When a -30 °C freezer is defrosted, melt water runs down its chamber walls. This part is the chamber's floor and leads that water to a drain. Sizes in mm: x from the middle, y back from the cabinet's front, z above ground.

- Hold 2.5 L below the front edge, in case the drain is still plugged.
- The steel chamber wall has its inner faces at x ±236 and y 640, with rear corners of R15. It reaches down to z 346.
- At the front a plastic frame has its rear face at y 26. Its tongue, with its underside at z 372, reaches back to y 36. Water must stay away from this joint.
- The drain tube, at x 0, y 130, is 15.5 across under a rim of 24 × 1 that lies on the floor.
- Insulation foam carries the floor from below and needs the space under z 340.
- Shelves put no load on it.
- Wiped with neutral detergent or 70% ethanol.
- Yearly need: 3,000.

The floor must be a shallow basin whose front edge stays dry. I fold it from 0.8 mm DC01 steel and powder coat it once it is welded to the chamber wall. Foam supports the whole underside and the water weighs under 3 kg, so thicker sheet has nothing to carry.

At the front the sheet forms a sill 19 mm deep. The frame's tongue covers its first 10 mm. Behind the sill the floor drops 10 mm, which gives 472 × 595 × 10 mm = 2.8 L. A drop of 8 mm would hold only 2.2 L.

Flanges 16 mm high turn down at the sides and rear and lie against the wall for spot welds. They stop short of the wall's round corners, where only the flat floor follows the curve, 1.6 mm clear of it.

Folds and spot welds alone do not make the basin hold water. They leave it open by 1.6 mm at the rear corners and at both ends of the sill's foot, and by 0.2 mm at the sill's ends, and spot-welded laps leak. So after coating I fill every seam to the wall with neutral-cure silicone, at the sill's ends up to its top, and bed the drain's rim in the same. It must cure before foaming, or the foam would push it out of the gaps. It stays elastic at -30 °C, and the basin holds its 2.8 L.

The drain hole is 15.9 mm wide and leaves 0.2 mm round the tube. The floor is level, so the drain's 1 mm rim holds back up to 0.3 L, which is wiped up.

The model, in build123d:

```python
"""Liner floor."""

from build123d import *

THIN = 0.8
SEAM = 0.2  # gap at the sill's ends and round the drain tube, sealed with silicone
LAP = 16
ROOM_X, ROOM_Y, ROOM_Z = 236, (26, 640), (372, 1634)  # the chamber
FLOOR_Z, SILL_Y = ROOM_Z[0] - 10, 45  # behind its sill the floor is a tray for melt water
DRAIN = (0, 130)
DRAIN_D = 12.5
DRAIN_DRAFT = 1.5
EVAP_D = 8
EVAP_R = 20
LINER_R = EVAP_R - EVAP_D / 2 - THIN  # inside radius of the wall's rear corners; a cooling tube, EVAP_D thick and bent to EVAP_R, lies round their outside


def run(section, axis, start, end, mode=Mode.ADD):
    """Extrudes a section, drawn in the two other coordinates, along x, y or z."""
    way = Vector(*(float(axis == k) for k in "xyz"))
    plane = {"x": Plane.YZ, "y": Plane.XZ, "z": Plane.XY}[axis]
    extrude(Pos(way * start) * (plane * section), amount=end - start, dir=way, mode=mode)


def shape(*corners):
    """A polygon; a corner's third number is its radius."""
    face = Face(Wire.make_polygon([c[:2] for c in corners]))
    for x, y, r in (c for c in corners if len(c) == 3):
        face = face.fillet_2d(r, [face.vertices().sort_by_distance((x, y, 0))[0]])
    return face


def oblong(x0, x1, y0, y1, *r):
    return shape((x0, y0, *r), (x1, y0, *r), (x1, y1, *r), (x0, y1, *r))


def fold(t, *line):
    """The section of a bent sheet, whose metal lies left of the line (right, if t < 0). A corner's third number is its inside radius, else t."""
    near = [Vector(*c[:2]) for c in line]
    n = [(b - a).normalized().rotate(Axis.Z, 90) for a, b in zip(near, near[1:])]
    far = [p + (a + b) * (t / (1 + a.dot(b))) for p, a, b in zip(near, n[:1] + n, n + n[-1:])]
    near, far = [(p.X, p.Y) for p in near], [(p.X, p.Y) for p in far]
    for k in range(1, len(line) - 1):
        r, outside = (*line[k], abs(t))[2], n[k - 1].cross(n[k]).Z * t > 0
        near[k] += (r + abs(t) * outside,)
        far[k] += (r + abs(t) * (not outside),)
    return shape(*near, *far[::-1])


def holes(d, *groups, depth=6):
    with Locations(*[p for group in groups for p in group]):
        Hole(d / 2, depth)


def chamber(grow, front=ROOM_Y[0]):
    """The chamber's plan, grown at its three walls."""
    x, y, r = ROOM_X + grow, ROOM_Y[1] + grow, LINER_R + grow
    return shape((-x, front), (x, front), (x, y, r), (-x, y, r))


def liner_end(level, way, front):
    t, edge = way * THIN, level + way * LAP
    run(chamber(-2 * THIN, front), "z", level, level + t)  # silicone fills its gap to the wall's round corners
    run(fold(t, (-ROOM_X, edge), (-ROOM_X, level), (ROOM_X, level), (ROOM_X, edge)), "y", front, ROOM_Y[1] - LINER_R)
    run(fold(t, (ROOM_Y[1] - LAP, level), (ROOM_Y[1], level), (ROOM_Y[1], edge)), "x", LINER_R - ROOM_X, ROOM_X - LINER_R)


with BuildPart() as floor:
    liner_end(FLOOR_Z, -1, SILL_Y + 3)
    run(fold(-THIN, (ROOM_Y[0], ROOM_Z[0]), (SILL_Y, ROOM_Z[0]), (SILL_Y, FLOOR_Z), (SILL_Y + 2, FLOOR_Z)), "x", SEAM - ROOM_X, ROOM_X - SEAM)
    run(oblong(2 * THIN - ROOM_X, ROOM_X - 2 * THIN, SILL_Y + 2, SILL_Y + 3), "z", FLOOR_Z - THIN, FLOOR_Z)
    holes(DRAIN_D + 2 * (DRAIN_DRAFT + SEAM), [Pos(*DRAIN, FLOOR_Z)])

result = floor.part
```
